This cover closes a small steering servo's gear room and holds the shafts' upper ends. Heights are from the servo's floor, x from its middle toward the lead.

1. It meets the case below at z 24.7, on a 42 x 20 mm outline with 1 mm corners. The case's lip sets it sideways: it reaches z 25.3 and follows the cover's walls and screw bosses on the inside, with 0.04 mm play.
2. Output shaft at x 10, in a 6 x 10 x 2.5 mm ball bearing from z 35 to 37.5, with 100 N sideways.
3. The output gear's lug, 2 mm across at 6.3 mm radius, z 30.65 to 33.25, must be stopped at ±70° from +x. Stall torque is 0.59 N·m.
4. Two 1.5 mm gear pins end at z 36. At x −1 the gear reaches z 34.6, or 34.0 within 2.2 mm of the pin; at x −10.5, 34.8.
5. Four 2 mm thread-forming screws at x ±18.4, y ±7.4 reach z 30.1.
6. A clamp presses on both ends at z 34.2; nothing may pass z 39.

The bearing seat, pin sockets and stops must agree with each other, so one core forms them all in a straight-pull mould. The material is PBT with 30% glass, with 1.1 mm side walls.

The flat top is at z 37.5, level with the bearing's upper face. A shallow cone 1 mm high therefore roofs the bearing, and its shoulder touches only the outer ring. Toward the far end the top slopes down to the clamp's shoulder. A raised roof there gives the pin at x −10.5 its height.

The lug meets the stop's face 6.3 × sin 70° = 5.92 mm to the side of the shaft's axis, so at stall it pushes with 0.59/0.00592 = 100 N. Each stop is a 1.2 mm rib hanging from the ceiling, with a 5 mm buttress behind it. The screws cut into pilot holes 8.5 mm deep and hold over about 5 mm. The outside also has a label recess 0.3 mm deep.

CAD program (CadQuery, mm):

```python
"""Top cover."""

from math import cos, radians, sin, tan
import cadquery as cq

LENGTH, WIDTH, CORNER = 42, 20, 1  # at the upper seam
UPPER_SEAM = 24.7
SHOULDER = 34.2
TOP = 37.5
SEAM_BEVEL = 0.25
DRAFT = 0.6
STEEP_DRAFT = 2
ROOF_FOOT_X, ROOF_X0, ROOF_X1, ROOF_WIDTH = -19.4, -16.8, -2.9, 18  # raised roof over the idlers
LABEL_X0, LABEL_X1, LABEL_WIDTH, LABEL_DEPTH = -15.6, -3.7, 16.4, 0.3
DIMPLE_X, DIMPLE_D = -7.3, 2.2
PLATEAU_X0, PLATEAU_X1, PLATEAU_BEVEL = -1, 18, 0.7  # flat top round the output
KNEE_X, KNEE_Z = 18.9, 35.2  # foot of the slope at the cable end
GROOVE_DEPTH, BAY_X, BAY_D, PIP_X, PIP_D = 0.4, -0.7, 4.6, -0.1, 1.6
OUTPUT_X = 10
CONE_FOOT_D, CONE_TOP_D, CONE_HEIGHT, CONE_BLEND = 12.8, 10.2, 1, 1
WALL, COVER_WALL, RIB = 1.2, 1.1, 0.9
CEILING, DECK = 36.1, 23.2
SCREW_X = 18.4
SCREW_Y = 7.4
BOSS_R = 2
CORNERS = [(i * SCREW_X, j * SCREW_Y) for i in (-1, 1) for j in (-1, 1)]
PILOT_D = 1.7
PILOT_MOUTH = PILOT_D + 0.05  # a cored pilot hole narrows inward
PILOT_DEPTH = 8.5
LEAD_IN, INNER_ROUND = 0.3, 0.4  # chamfer at a hole's mouth, and round at a pocket's floor
MESH_3, MESH_4 = (0.5, 9, 29), (0.5, 11, 33)  # module, pinion, wheel
SPAN_2, SPAN_4 = (module * (pinion + wheel) / 2 for module, pinion, wheel in (MESH_3, MESH_4))
CENTRE_X = OUTPUT_X - SPAN_4  # pin of gears 1 and 3
END_X = CENTRE_X - SPAN_2  # pin of gear 2
PIN_D = 1.5
PIN_TOP = 36
PIN_POST_D = 3.8
PIN_PLAY = 0.01
END_PLAY = 0.2
WHEEL_1, WHEEL_2, PINION_FACE_3, WHEEL_3 = 1, 2.3, 3, 3.6  # face widths, from the deck up
GAP_1, GAP_2, GAP_3 = 0.45, 0.4, 0.35  # between them
FLOAT = 0.1
GEAR_1_Z = DECK + 0.3  # undersides
GEAR_2_Z = GEAR_1_Z + WHEEL_1 + GAP_1
GEAR_3_Z = OUTPUT_Z = GEAR_2_Z + WHEEL_2 + GAP_2
PINION_3, WHEEL_4 = PINION_FACE_3 + GAP_3, PINION_FACE_3
GEAR_2_H = GEAR_3_Z + PINION_3 + WHEEL_3 + END_PLAY - GEAR_2_Z
SPIGOT_L = 3
LUG_R = 6.3
LUG_D = 2
STOP_ANGLE = 70
BUTTRESS_L = 5
BEARING_BORE, BEARING_D, BEARING_W, BEARING_SPLIT = 6, 10, 2.5, 8  # MR106
BEARING_Z = TOP - BEARING_W


def level(z):
    return cq.Workplane("XY", origin=(0, 0, z))


def peg(d, z0, z1, at=((0, 0),), draft=DRAFT):
    """Round bosses or cored holes along z: d across at z0, narrowing toward z1."""
    height = abs(z1 - z0)
    foot, way = cq.Vector(0, 0, z0), cq.Vector(0, 0, 1 if z1 > z0 else -1)
    if draft:
        solid = cq.Solid.makeCone(d / 2, d / 2 - height * tan(radians(draft)), height, foot, way)
    else:
        solid = cq.Solid.makeCylinder(d / 2, height, foot, way)
    return cq.Workplane("XY").pushPoints(list(at)).eachpoint(lambda loc: solid.moved(loc))


def lead_in(d, z, way, at=((0, 0),), size=LEAD_IN):
    """Chamfers the mouth of a hole that runs up (way 1) or down (way -1) from z."""
    return peg(d + 2 * size, z, z + way * size * 1.2, at, 45)


def rib(x, y, length, width, z_tip, z_root, draft=DRAFT):
    """A straight rib or notch, length by width at its tip, widening toward its root."""
    height = abs(z_root - z_tip)
    grow = 2 * height * tan(radians(draft))
    root = cq.Plane(origin=(x, y, z_root), xDir=(1, 0, 0), normal=(0, 0, 1 if z_tip > z_root else -1))
    return cq.Workplane(root).rect(length + grow, width + grow).extrude(height, taper=draft)


def rounded(length, width, r):
    return cq.Sketch().rect(length, width).vertices().fillet(r)


def room(inset, boss_r):
    """The plan of the room inside the walls, less the four screw bosses."""
    x0, x1 = SCREW_X - boss_r, LENGTH / 2 - inset
    y0, y1 = SCREW_Y - boss_r, WIDTH / 2 - inset
    boss_corners = cq.selectors.BoxSelector((-SCREW_X, -SCREW_Y, -1), (SCREW_X, SCREW_Y, 1))
    return (
        cq.Sketch()
        .polygon([(x1, -y0), (x1, y0), (x0, y0), (x0, y1), (-x0, y1), (-x0, y0), (-x1, y0),
                  (-x1, -y0), (-x0, -y0), (-x0, -y1), (x0, -y1), (x0, -y0), (x1, -y0)])
        .vertices(-boss_corners)
        .fillet(INNER_ROUND + 0.2)
        .reset()
        .vertices(boss_corners)
        .fillet(boss_r)
        .reset()
    )


def skyline(under):
    """The top cover from the side, or what lies a wall's thickness under it."""
    return (
        cq.Workplane("XZ")
        .polyline([(-LENGTH / 2, UPPER_SEAM - 1), (LENGTH / 2, UPPER_SEAM - 1), (LENGTH / 2, SHOULDER - under),
                   (KNEE_X - under * 0.6, KNEE_Z - under * 0.75), (PLATEAU_X1 - under * 0.6, TOP - under),
                   (PLATEAU_X0, TOP - under), (-LENGTH / 2, SHOULDER - under)])
        .close()
        .extrude(WIDTH, both=True)
    )


def raised_roof(wall, top):
    """The raised roof, or the room in it, from its foot to its top."""
    foot = rounded(ROOF_X1 - ROOF_FOOT_X + 0.4 - wall / 2, ROOF_WIDTH + 0.3 - 2 * wall, 0.5)
    crown = rounded(ROOF_X1 - ROOF_X0 - wall / 2, ROOF_WIDTH - 2 * wall, 0.5)
    foot_at = cq.Location(cq.Vector((ROOF_FOOT_X + ROOF_X1 + wall / 2) / 2, 0, SHOULDER - wall - 0.3))
    crown_at = cq.Location(cq.Vector((ROOF_X0 + ROOF_X1 + wall / 2) / 2, 0, top))
    return cq.Workplane("XY").placeSketch(foot.moved(foot_at), crown.moved(crown_at)).loft()


output, pins = [(OUTPUT_X, 0)], [(CENTRE_X, 0), (END_X, 0)]

gear_room = (
    level(UPPER_SEAM)
    .placeSketch(room(COVER_WALL, BOSS_R))
    .extrude(TOP - UPPER_SEAM, taper=DRAFT)
    .intersect(skyline(TOP - CEILING))
)
gear_room = gear_room.edges().filter(lambda edge: edge.BoundingBox().zmin > UPPER_SEAM + 1).fillet(INNER_ROUND)
# squares that reach from beyond the corners to a little inside each screw boss
patch_r = BOSS_R + 0.2
corner_patches = (
    level(UPPER_SEAM)
    .rarray(2 * (SCREW_X + patch_r), 2 * (SCREW_Y + patch_r), 2, 2)
    .rect(4 * patch_r, 4 * patch_r)
    .extrude(TOP)
    .edges("|Z")
    .fillet(patch_r)
)
gear_room = gear_room.union(raised_roof(COVER_WALL, CEILING).cut(corner_patches))

cover = (
    level(UPPER_SEAM)
    .placeSketch(rounded(LENGTH, WIDTH, CORNER))
    .extrude(TOP - UPPER_SEAM, taper=DRAFT)
    .faces("<Z").edges().chamfer(SEAM_BEVEL)
    .faces(">Z").edges().chamfer(PLATEAU_BEVEL)
    .intersect(skyline(0))
)
# cross groove with its bay and pip, then the raised roof with its label recess and dimple
cover = (
    cover
    .cut(rib((ROOF_X1 + PLATEAU_X0) / 2 - 1, 0, PLATEAU_X0 - ROOF_X1 + 2, WIDTH, TOP - GROOVE_DEPTH, TOP, 10))
    .cut(peg(BAY_D, TOP, TOP - GROOVE_DEPTH, [(BAY_X, 0)], 10))
    .union(peg(PIP_D, TOP - GROOVE_DEPTH, TOP, [(PIP_X, 0)], 10))
    .union(raised_roof(0, TOP))
    .cut(rib((LABEL_X0 + LABEL_X1) / 2, 0, LABEL_X1 - LABEL_X0, LABEL_WIDTH, TOP - LABEL_DEPTH, TOP, 10))
    .cut(peg(DIMPLE_D, TOP - LABEL_DEPTH, TOP - 2 * LABEL_DEPTH, [(DIMPLE_X, 0)], 30))
)
output_cone = cq.Solid.makeCone(CONE_FOOT_D / 2, CONE_TOP_D / 2, CONE_HEIGHT, cq.Vector(OUTPUT_X, 0, TOP))
cover = (
    cover
    .union(cq.Workplane(obj=output_cone))
    .edges()
    .filter(lambda edge: edge.geomType() == "CIRCLE" and edge.radius() > BEARING_D / 2)
    .fillet(CONE_BLEND)
    .cut(gear_room)
)
# bearing seat, whose shoulder touches the outer ring only
cover = cover.union(peg(BEARING_D + 2 * WALL, CEILING, BEARING_Z, output, STEEP_DRAFT))
# two ribs that stop the output gear's lug, each with a buttress behind it
stop_x, stop_z = OUTPUT_X + LUG_R * cos(radians(STOP_ANGLE)) - LUG_D / 2 - WALL / 2, OUTPUT_Z + WHEEL_4 + 0.5
inner, outer = BEARING_D / 2 + 0.3, WIDTH / 2 - COVER_WALL + 0.2
for side in (-1, 1):
    cover = (
        cover
        .union(rib(stop_x, side * (inner + outer) / 2, WALL, outer - inner, stop_z, CEILING))
        .union(rib(stop_x - BUTTRESS_L / 2, side * LUG_R * sin(radians(STOP_ANGLE)), BUTTRESS_L, RIB, stop_z, CEILING))
    )
cover = (
    cover
    .cut(peg(BEARING_D, BEARING_Z, TOP, output, 0))
    .cut(lead_in(BEARING_D, BEARING_Z, 1, output))
    .cut(peg(BEARING_SPLIT + 0.6, TOP, TOP + END_PLAY, output, 0))
    .cut(peg(BEARING_BORE + 0.5, TOP, TOP + CONE_HEIGHT, output, STEEP_DRAFT))
)
# sockets of the two gear pins, and the pilot holes of the case screws
for pin, gear_top in zip(pins, (GEAR_3_Z + PINION_3 + SPIGOT_L, GEAR_2_Z + GEAR_2_H)):
    cover = (
        cover
        .union(peg(PIN_POST_D, CEILING, gear_top + FLOAT, [pin], STEEP_DRAFT))
        .cut(peg(PIN_D + PIN_PLAY, gear_top, PIN_TOP + END_PLAY, [pin], 0))
        .cut(lead_in(PIN_D + PIN_PLAY, gear_top + FLOAT, 1, [pin]))
    )
cover = (
    cover
    .cut(peg(PILOT_MOUTH, UPPER_SEAM, UPPER_SEAM + PILOT_DEPTH, CORNERS, DRAFT))
    .cut(lead_in(PILOT_D, UPPER_SEAM, 1, CORNERS))
)

result = cover
```
